A pallet truck's leg ends in a load roller that runs on a 20 mm axle between two side plates. This is the outer plate. Positions are from the axle's centre.

- The leg is 120 mm wide. Its end face stands 67 mm behind the axle and reaches from 10 mm below it to 35 mm above.
- The roller with its spacers is 88.5 mm wide, centred in the leg, and needs 1 to 2 mm of side play in all.
- The floor is 40 mm below. A fork deck comes down to 37 mm above.
- The axle ends flush with the leg's sides. It must not turn or wander, yet must draw out sideways. It has a groove 7 mm wide and 17 mm in diameter at its floor, centred 7.5 mm from its outer end.
- A lowered fork hides the leg's side and reaches 381 mm past the plate's tip. The lock is reached from the tip, with the fork raised.
- The roller carries 8 kN, half of it on this plate.
- 300 a year.

The plate is a bracket that holds the axle 67 mm out from the leg. With 4 kN at the axle, its root of 15 × 45 mm sees 4,000 × 67 / 5,060 = 53 MPa, which S355 carries easily. Two plates of 15 mm in a 120 mm leg leave 90 mm, so the roller has 1.5 mm of play.

It is laser-cut. The 20 mm bore is reamed after welding, in line with the other plate's, and chamfered at both ends so that the axle enters. The top stays level with the leg, 2 mm under the lowered deck. The belly drops to 24 mm below the axle and so keeps 16 mm off the floor.

An M6 set screw locks the axle. Its hole runs in from the tip at half the plate's thickness, straight into the groove. The first 14 mm are drilled clear, so the screw sits sunk. An upright slot behind the bore completes the cut. The 6 mm hole above the bore is drilled, since a laser cuts so small a hole badly in 15 mm plate.

The model, in build123d:

```python
"""Outer cheek."""

from build123d import *

SIDES = (-1, 1)
CUT = Mode.SUBTRACT
UP = (Align.CENTER, Align.CENTER, Align.MIN)
CLEAR = {3: 3.4, 4: 4.5, 5: 5.5, 6: 6.6, 8: 9, 10: 11, 16: 17.5}  # ISO 273 medium
LEAD_IN = 0.5
LEG_H = 45
LEG_TOP = 75
LEG_TO = 808
CHEEK_T, CHEEK_TIP, CHEEK_CHIN, CHEEK_KEEL = 15, 917, 35, (857, 16)
ROLLER_Y = 875
ROLLER_D = 80
AXLE_D = 20
CHEEK_EYE_Z, CHEEK_EYE_D = 65, 6
SLOT_Y, SLOT_Z, SLOT_W, SLOT_H = 852, 51, 7, 32
AXLE_SCREW = 6
AXLE_SCREW_SUNK = 14
FLIP = Rot(180, 0, 0)
ALONG_X = {side: Rot(0, side * 90, 0) for side in SIDES}  # turns z toward -x or +x


def moved(points, by):
    return [(x + by[0], y + by[1]) for x, y in points]


def boss(d, z0, z1, points=((0, 0),), at=Location(), mode=Mode.ADD):
    """Round bosses, or with mode=CUT holes, along the z of a place."""
    with Locations(*[at * Pos(x, y, z0) for x, y in points]):
        Cylinder(d / 2, z1 - z0, align=UP, mode=mode)


def holes(d, z0, z1, points=((0, 0),), at=Location()):
    boss(d, z0, z1, points, at, CUT)


def turned(profile, at=Location(), mode=Mode.ADD):
    """A profile of (radius, z), revolved about the z of a place."""
    frame = Plane(at)
    with BuildSketch(Plane(frame.origin, x_dir=frame.x_dir, z_dir=-frame.y_dir)) as section:
        Polygon(*profile, align=None)
    revolve(section.sketch, Axis(frame.origin, frame.z_dir), mode=mode)


def lead_in(d, places):
    """Chamfers the mouth of a fitted bore that goes down from each place."""
    for place in places:
        turned([(0, 0), (d / 2 + LEAD_IN, 0), (d / 2 - 1, -LEAD_IN - 1), (0, -LEAD_IN - 1)], place, CUT)


def mouths(length, points=((0, 0),), at=Location()):
    """Both ends of bores that run from z = 0 to length."""
    return [at * Pos(x, y, z) * turn for x, y in points for z, turn in ((length, Location()), (0, FLIP))]


def make_inner_cheek():
    """About the axle; x runs toward the leg's tip and y up."""
    outline = [(LEG_TO, LEG_TOP), (LEG_TO, LEG_TOP - LEG_H), CHEEK_KEEL, (CHEEK_TIP, CHEEK_CHIN), (CHEEK_TIP, LEG_TOP)]
    with BuildPart() as part:
        with BuildSketch():
            Polygon(*moved(outline, (-ROLLER_Y, -ROLLER_D / 2)), align=None)
        extrude(amount=CHEEK_T)
        holes(AXLE_D, 0, CHEEK_T)
        lead_in(AXLE_D, mouths(CHEEK_T))
        holes(CHEEK_EYE_D, 0, CHEEK_T, [(0, CHEEK_EYE_Z - ROLLER_D / 2)])
    return part.part


AXLE_SCREW_SEAT = Pos(CHEEK_TIP - ROLLER_Y, 0, CHEEK_T / 2) * ALONG_X[1]

with BuildPart() as part:
    add(make_inner_cheek())
    with BuildSketch():
        with Locations((SLOT_Y - ROLLER_Y, SLOT_Z - ROLLER_D / 2)):
            SlotOverall(SLOT_H, SLOT_W, rotation=90)
    extrude(amount=CHEEK_T, mode=CUT)
    holes(AXLE_SCREW, ROLLER_Y - CHEEK_TIP, 0, at=AXLE_SCREW_SEAT)
    holes(CLEAR[AXLE_SCREW], -AXLE_SCREW_SUNK, 0, at=AXLE_SCREW_SEAT)

result = part.part
```
